A DN 12 hose has to be joined to a chiller's threaded port by a loose nut, and this is the piece between them. Take the port's end face as datum. The port has a 60 degree internal cone, 13 mm at the face and narrowing to a 9 mm bore. The nut slips over this piece from the hose's side through a 13.7 mm hole. Its inner shoulder presses toward the port from 3.5 mm outside the datum, in a recess 15 mm across, and its outer end lies 6 mm out. It is tightened to 5 N m on M16 x 1 and must seal metal to metal, with water, water-glycol or ethanol from -20 to 80 °C. The hose is pushed on by hand. Two go in each machine, 4,000 a year.

A nut that slips on from the hose's end sets the diameters: every barb must pass 13.7 mm, and the collar that the nut presses on must be wider. The crests are 13.5 mm and the collar 14.8.

The nose is a 60 degree cone from 10.5 mm up to the collar, so it seats in the port's mouth without a seal. At 5 N m the nut presses with about 1,560 N on a ring of 25 mm², or 63 MPa, which 304 stainless steel bears easily.

A plain 12 mm neck leaves the nut room to slide back. Three barbs follow, 6 mm apart. Each rises gently from 11.8 mm toward the port and drops off sharply, so the hose goes on by hand and resists coming off. The bore is 9 mm like the port's, which leaves 1.4 mm of wall at the tip. All surfaces are round, so one turning job makes it.

CAD program (OpenSCAD, mm):

```openscad
// Hose barb. The port's end face lies at z = PORT_H, and z rises toward the hose.

$fn = 96;

PORT_H = 17;
PORT_BORE = 9;
PORT_MOUTH = 13;
CONE = 0.5 / tan(30);

// [diameter, z]
BARB_NOSE = [
    [10.5, PORT_H - (PORT_MOUTH - 10.5) * CONE],
    [14.8, PORT_H + (14.8 - PORT_MOUTH) * CONE],
    [14.8, 20.5]
];
BARB_TAIL = [
    [12, 20.5],
    for (z = [33, 39, 45]) each [[z > 33 ? 11.8 : 12, z], [13.5, z]],
    [11.8, 51]
];  // for hose DN 12

outline = concat(
    [[PORT_BORE, BARB_NOSE[0][1]]],
    BARB_NOSE,
    BARB_TAIL,
    [[PORT_BORE, BARB_TAIL[len(BARB_TAIL) - 1][1]]]
);

rotate_extrude()
    polygon([for (p = outline) [p[0] / 2, p[1]]]);
```
